Half of a servo motor's rotor core: two of these parts, set back to back, fill a length of 75 mm. Each carries eight bonded magnets, 25.6 mm wide, 37.4 mm long and 3.6 mm thick in the middle, with a concave inner face of 35.5 mm radius. The second row must stand 7.5° round from the first. The shaft's seat measures 32.026 to 32.037 mm and grips from 6 mm inside each outer end; it must carry 21.6 N m. At the front end the core stops there against the shaft's collar, which is 38 mm across. Two 4 × 8 mm spring pins are available to join the halves. A dab of putty for balancing needs a place at each outer end that 3000 rpm can't fling it from. The stator's bore is 80 mm, and 40,000 halves are needed a year.

Pressing and sintering gives ribs, holes and recess in one stroke, and the iron carries the magnets' flux. The half is 37.5 mm long, and only its bore is ground, to 32 H6.

Eight ribs, 0.8 mm high, place the magnets with 0.1 mm of play, so no fixture is needed for bonding. The stagger comes free from the pin holes. They stand half of 7.5° off the magnets' pattern, so a second, identical half turned over lands exactly 7.5° round. One tool makes both.

Sintered steel hardly stretches, and the pressed bore puts it in tension. The pins are therefore set on a 50 mm circle, with 7 mm of metal between hole and bore. The press is light for the same reason, 0.010 to 0.037 mm.

A recess 6 mm deep and 59 mm wide at its mouth holds the putty against an outer wall. The wall leans inward by 8° toward the floor, so that the punch draws out.

CAD program (build123d, mm):

```python
"""Rotor core. One half. Its twin is turned over and pinned to it, which staggers the rows; each magnet lies between two ribs and against a rib of the twin."""

import math
from build123d import *

ROOT_R = 1  # in the recess, where its wall meets its floor
LEAD = 0.5  # lead-in chamfer
KEY_PIN_D = 4
STACK_L = 75
CORE_OD, CORE_BORE, CORE_RECESS_D, CORE_RECESS, RECESS_DRAFT = 71, 32, 59, 6, 8
CORE_RIB_H, CORE_PIN_PCD = 0.8, 50  # ribs between the magnets; two pins clock the core's halves, well away from the pressed bore
POLES, STAGGER = 8, 7.5
MAGNET_W = 25.6
MAGNET_T = 3.6
MAGNET_PLAY = 0.1
CORE_L = STACK_L / 2


def lean(height, angle):
    return height * math.tan(math.radians(angle))


def polar(radius, angle):
    return radius * math.cos(math.radians(angle)), radius * math.sin(math.radians(angle))


def circle_of(diameter, count, start):
    return [polar(diameter / 2, start + 360 * k / count) for k in range(count)]


CORE_PINS = circle_of(CORE_PIN_PCD, 2, 90 + STAGGER / 2)


def outline(corners, plane=Plane.XZ):
    """A sketch through (u, v) or (u, v, corner radius); on the default plane, a half section to revolve."""
    with BuildSketch(plane) as sketch:
        with BuildLine():
            Polyline(*[c[:2] for c in corners], close=True)
        make_face()
        for u, v, radius in (c for c in corners if len(c) == 3):
            fillet(sketch.vertices().sort_by_distance((u, v, 0))[0], radius)
    return sketch.sketch


def recess_r(z):
    return CORE_RECESS_D / 2 - lean(z, RECESS_DRAFT)


bore = CORE_BORE / 2
with BuildPart() as core:
    with BuildSketch():
        Circle(CORE_OD / 2 + CORE_RIB_H)
        with PolarLocations(CORE_OD / 2, POLES):
            Rectangle(1.5 * MAGNET_T, MAGNET_W + MAGNET_PLAY, mode=Mode.SUBTRACT)
        Circle(CORE_OD / 2)
        with Locations(CORE_PINS):
            Circle(KEY_PIN_D / 2, mode=Mode.SUBTRACT)
    extrude(amount=CORE_L)
    revolve(outline([(0, 0), (recess_r(0), 0), (recess_r(CORE_RECESS), CORE_RECESS, ROOT_R), (bore + LEAD, CORE_RECESS), (bore, CORE_RECESS + LEAD),
                     (bore, CORE_L - LEAD), (bore + LEAD, CORE_L), (0, CORE_L)]), Axis.Z, mode=Mode.SUBTRACT)

result = core.part
```
